A fast vertical arm carries the moving end of a cable chain on a flat aluminium bracket. The bracket must stand clear of the arm's face.

- Distance from the arm's face to the bracket's back: 28 mm.
- The arm is an aluminium profile (6063-T6) with slots 8.2 mm wide. Four M8 screws pass through 9 mm holes in the bracket, cross the gap and enter nuts in two slots. One of these parts goes round each screw, astride its slot.
- Chain end, bracket and lines pull with up to 80 N along the arm when it accelerates hardest. Friction must hold them.
- The part travels with the arm, so keep it light.
- 160 a year.

A tube round each M8 screw, 28 mm long, sets the gap. I make it from 14 mm drawn 6061 bar, drilled 8.5 mm and faced to length, then anodised. It weighs 7 g; steel would be about 21 g.

The slot takes away much of the seat. The end face is a ring from 8.5 to 13 mm inside its 0.5 mm chamfer, and only about 33 mm² of it rests on the profile's lips. I therefore limit the screws to 3 kN, which presses the lips with about 90 MPa. Four screws at 3 kN with a friction of 0.15 hold 1,800 N, far above the 80 N that pulls on them.

The bore leaves 0.25 mm round the screw, so the tube stays nearly central on its slot and both lips share the load.

The model, in CadQuery:

```python
"""Standoff."""

import cadquery as cq

ARM = (40, 80, 1190)
ARM_X = ARM[0] / 2
LINK_H = 32
CHAIN_X = -18
CHAIN_R = 50
BRACKET_X = CHAIN_X + CHAIN_R + LINK_H / 2
STANDOFF_D = 14
STANDOFF_BORE = 8.5

length = BRACKET_X - ARM_X

result = (
    cq.Workplane("XY")
    .circle(STANDOFF_D / 2)
    .extrude(length)
    .faces("<Z or >Z")
    .edges()
    .chamfer(0.5)
    .faces(">Z")
    .workplane()
    .hole(STANDOFF_BORE)
)
```
